Needed: the lid of a laboratory instrument's cabinet, 40 a year. It comes off for service.

- It lies on two inward flanges, each 20 mm deep, along the front and rear walls. The walls' outer faces are 143.5 mm apart, and the side covers' inner faces 247 mm.
- Threaded M4 nuts sit in the flanges at x ±75 mm from the middle, 11 mm in from each wall's outer face. Both walls are bent sheet, so these positions scatter by a few tenths.
- The lid must not stand out past the walls.
- A hand may lean on its middle with 100 N.
- Solvent vapour and the odd splash reach it. It must match a painted steel cabinet.
- The cabinet holds mains wiring. Its front and rear walls are earthed, and the lid must be too.

Nothing here asks for a bend, so the lid is a flat laser-cut blank in 1.5 mm steel.

Taken as a beam 121.5 mm long between its screw lines, it sees 100 x 121.5 / 4 = 3,040 N mm. Its section modulus is 245 x 1.5² / 6 = 92 mm³, so the stress is 33 MPa and the sag about 0.3 mm. No ribs are needed.

The blank measures 245 x 139.5 mm. That sets it back 1 mm at each side and 2 mm at front and rear, so bend scatter can't push an edge past the walls.

The four holes are 5.2 mm for M4, which gives 0.6 mm of play each way for flanges that come from several bends. Corners have a 1 mm radius, the outline is broken by 0.2 mm for the hands, and the sheet is powder coated.

That coat insulates the lid from the flanges, so plain screws alone would give it no reliable earth. A toothed M4 lock washer, 4.3 mm bore and 8 mm across, therefore goes under each of the four screw heads: it bites through the coat and earths the lid through screw and nut. With all the play to one side it still laps the sheet round the hole by 4 - 2.6 - 0.6 - 0.15 = 0.65 mm.

The part in build123d (millimetres):

```python
"""Top cover."""

import math
from collections import Counter
from build123d import *

LOOSE_M4 = 5.2  # spanned by the 8 mm toothed washer that earths the lid under each screw head
WIDTH = 250
DEPTH = 145
SHEET = 1.5
EDGE_BREAK, OPENING_MIN = 0.2, 13  # brushed onto the outlines of panels and trays, and onto their openings from this size up
HALF = WIDTH / 2 - SHEET
REAR = DEPTH - SHEET
FLANGE_SCREW = 11
TOP_SCREWS_X = (-75, 75)
TOP_INSET = 2


def break_cut_edges(sheet, size):
    """Breaks the outline and the openings of a sheet piece on both sides. With a size of 0 they stay as the laser leaves them."""
    sides = sheet.faces().filter_by(lambda face: face.area > SHEET * face.outer_wire().length / 2)
    rims = Counter(edge for face in sides for rim in face.wires() if rim.length > math.pi * OPENING_MIN for edge in rim.edges())
    if size:
        chamfer([edge for edge, count in rims.items() if count == 1], size)


def holes(points, d):
    """Round holes in the open sketch."""
    with Locations(*points):
        Circle(d / 2, mode=Mode.SUBTRACT)


edge_break = EDGE_BREAK

with BuildPart() as cover:
    with BuildSketch():
        RectangleRounded(2 * HALF - TOP_INSET, REAR - 2 * TOP_INSET, 1)
        holes([(x, side * (REAR / 2 - FLANGE_SCREW)) for x in TOP_SCREWS_X for side in (-1, 1)], LOOSE_M4)
    extrude(amount=SHEET)
    break_cut_edges(cover, edge_break)

result = cover.part
```
